Each rail bed on our stone saw ends in an upright wall that holds the last fold of a bellows. That wall is your part.

The bed is a flat steel bar, 250 mm wide and 20 thick. Measured from its top, the bellows reaches from 4 to 128 mm high and is 248 wide, centred on the bed. It is stuck to the wall with hook-and-loop tape and peeled off for service, so it needs a flat face all round its outline. The rail stops 280 mm short of the bed's end; runner blocks 98 mm long are slid onto it from there after the wall is in place.

The bellows pulls lightly, but fitters lean on the wall: allow 500 N at its top edge. Water and slurry run down it. Quantity: 480 a year.

The bellows' outline sets the face: 250 mm wide, like the bed, and 130 high, so it covers the 248 x 128 outline with 1 mm to spare at each side and 2 at the top. It is a plain laser-cut plate in S235, welded on edge to the bed.

At 8 mm thick, a 500 N push at the top gives 65 N·m at the foot. The section there is 250 x 8² / 6 = 2,670 mm³, so the stress is 24 MPa. Flush with the bed's end, the plate leaves 272 mm to the rail, enough for a 98 mm block.

The two upper corners are rounded to 5 mm, since hands and cloth pass over them. The bellows' own corners then lie right on the rounded edge, with nothing to spare, so 5 mm is the most they can take. There are no holes: the tape needs none, and each would let slurry in behind the bellows. Paint goes on with the frame.

The part in build123d (millimetres):

```python
"""Bed end plate, drawn lying flat: y runs up from the bed's top, and z through the thickness."""

from build123d import *

BED_W = 250
FIXED_END_T = 8
Y_BELLOWS_H = 128


def outline(corners):
    """A sketch through corners (x, y), or (x, y, radius) where the corner is rounded."""
    points = [corner[:2] for corner in corners]
    turn = sum(a[0] * b[1] - a[1] * b[0] for a, b in zip(points, points[1:] + points[:1]))
    with BuildSketch() as sketch:
        Polygon(*(points if turn > 0 else points[::-1]), align=None)
        for x, y, radius in (corner for corner in corners if len(corner) == 3 and corner[2]):
            fillet(sketch.vertices().sort_by_distance((x, y, 0))[0], radius)
    return sketch.sketch


def pad(sketch, z0, z1, plane=Plane.XY, mode=Mode.ADD):
    extrude(plane.offset(z0) * sketch, amount=z1 - z0, dir=plane.z_dir, mode=mode)


with BuildPart() as part:
    pad(outline([(-BED_W / 2, 0), (BED_W / 2, 0), (BED_W / 2, Y_BELLOWS_H + 2, 5), (-BED_W / 2, Y_BELLOWS_H + 2, 5)]), 0, FIXED_END_T)

result = part.part
```
